A front mower lifts its deck with a frame that pivots on the chassis. One beam across this frame joins a hydraulic cylinder's lever to two lifting arms. Sizes in mm: sideways from the centre plane, ahead of the front axle, above the ground.
- Pivot: 120 ahead, 295 high; the frame swings 12 degrees down and 10 up.
- Pivot ears: inner faces 240 to each side.
- Arms: 226 to 236 to each side. Lever: two plates round 76 left. All can be cut to fit round the beam.
- The cylinder pulls with up to 6.6 kN, up to 161 above the pivot. One arm may have to take all of this moment.
- Room: between 100 and 260 ahead. A drive belt passes above; when the frame is fully down, its underside is 258 high at 148 ahead, and falls 1 in 8 toward the front.
- One per machine, 1,000 a year.

Twist comes first here. The cylinder's moment is 6.6 kN x 0.161 m = 1,060 N m, and if the deck catches on one side it all runs along the beam to one arm. The beam also lies 80 below the pivot, so the left ear, which holds 4.3 kN of the pull, twists it by a further 4.3 kN x 0.08 m = 340 N m. With the left arm caught, that makes 1,400 N m. That calls for a closed section, and a square one also stops the plates from turning on it.

In a 50 x 50 x 3 tube the twist gives 106 MPa of shear. The cylinder's pull, carried between the ears, adds 730 N m of bending, or 94 MPa. Together they come to about 206 MPa, under 60% of the yield of S355.

The tube is sawn to 480 mm, so that the ears close its ends; arms and lever plates slide over it. With its middle 185 ahead and 215 high, its upper edge is still about 25 mm under the belt when the frame hangs lowest.

CAD program (build123d, mm):

```python
"""Lift beam.

z runs along the tube to the right, from its left end; x points ahead and y up, from the middle of its section.
"""

import math
from build123d import *

def sin(angle):
    return math.sin(math.radians(angle))


def tan(angle):
    return math.tan(math.radians(angle))


def rect(u0, u1, v0, v1, r=0):
    return [(u0, v0, r), (u1, v0, r), (u1, v1, r), (u0, v1, r)]


def track(points, closed=True):
    """Lines through corners (a Vector and a radius each), with an arc at every corner that has a radius."""
    edges, ends = [], []
    for k, (p, r) in enumerate(points):
        if not r or not closed and k in (0, len(points) - 1):
            ends.append((p, p, None))
            continue
        back, on = ((points[j % len(points)][0] - p).normalized() for j in (k - 1, k + 1))
        half = back.get_angle(on) / 2
        a, b = p + back * (r / tan(half)), p + on * (r / tan(half))
        ends.append((a, b, Edge.make_three_point_arc(a, p + (back + on).normalized() * (r / sin(half) - r), b)))
    for k, (_, b, arc) in enumerate(ends):
        edges += [arc] if arc else []
        if (closed or k < len(ends) - 1) and (ends[(k + 1) % len(ends)][0] - b).length > 1e-5:
            edges.append(Edge.make_line(b, ends[(k + 1) % len(ends)][0]))
    return Wire(edges)


def turning(points):
    """1 for an outline that runs anticlockwise, else -1."""
    return math.copysign(1, sum(a[0] * b[1] - a[1] * b[0] for a, b in zip(points, [*points[1:], points[0]])))


def sketch(points):
    """The face inside corners (u, v) or (u, v, radius)."""
    return Face(track([(Vector(*p[:2]), p[2] if len(p) > 2 else 0) for p in points[::int(turning(points))]]))


def box_section(w, h, wall):
    return Face(sketch(rect(-w / 2, w / 2, -h / 2, h / 2, 2 * wall)).outer_wire(), [sketch(rect(wall - w / 2, w / 2 - wall, wall - h / 2, h / 2 - wall, wall)).outer_wire()])


LIFT_BEAM_L = 480
w = 50
h = 50
wall = 3
length = LIFT_BEAM_L

with BuildPart() as p:
    extrude(box_section(w, h, wall), length)

result = p.part
```
